The side of a farm vehicle's load bed has a long shallow recess in its painted plastic cover. A bought reflector fills the rear end, and this part fills the rest with a dark, glossy field.

- The recess is 3 mm deep. In front of the reflector its flat floor is 677 mm long and 125 mm high, with sloping, rounded edges all round.
- The reflector is 120 mm high; the two should read as one band.
- It must not stand proud of the cover, where branches and crates would catch it.
- The cover is ASA, 3 mm thick. No screw may pierce it here.
- Sun, rain and hosing; it carries no load.
- Two per vehicle, 600 a year.

This is a flat trim piece, so it is cut from sheet. Acrylic coloured right through keeps its gloss in the sun, needs no paint, and a scratch shows no other colour underneath.

The sheet is 2 mm thick, and on a 0.5 mm layer of adhesive its face lies 0.5 mm below the cover. Sheet of 3 mm would fill the whole depth of the recess and leave no room for the adhesive: on the same layer the piece would stand 0.5 mm proud, where branches and crates catch its edge. The height is 120 mm, to line up with the reflector, and that leaves over 2 mm of flat floor above and below. The length is 673 mm, 4 mm less than the room. The piece therefore lies on the flat floor and doesn't ride up on the rounded edges, and it has space to grow in the heat next to the reflector.

The corners have a radius of 4 mm, since a sharp acrylic corner chips. There are no holes: the whole back is a bonding face, which seals better than screws and spreads any pull.

CAD program (build123d, mm):

```python
"""Side inlay."""

from build123d import *

WALL = 2  # the recess is 3 deep, and the adhesive takes 0.5
INLAY_FRONT = -270
INLAY_REAR = 570
INLAY_H = 120
REFLECTOR_L = 165


def spread(place, pattern):
    return [(place[0] + u, place[1] + v) for u, v in pattern]


def outline(plane, points, radius=0):
    with BuildSketch(plane, mode=Mode.PRIVATE) as sketch:
        with BuildLine():
            Polyline(*points, close=True)
        make_face()
        if radius:
            fillet(sketch.vertices(), radius)
    return sketch.sketch


def oblong(plane, centre, w, h, radius=0):
    return outline(plane, spread(centre, [(-w / 2, -h / 2), (w / 2, -h / 2), (w / 2, h / 2), (-w / 2, h / 2)]), radius)


with BuildPart() as inlay:
    extrude(oblong(Plane.XY, (0, 0), INLAY_H, INLAY_REAR - INLAY_FRONT - REFLECTOR_L - 2, 4), WALL)

result = inlay.part
```
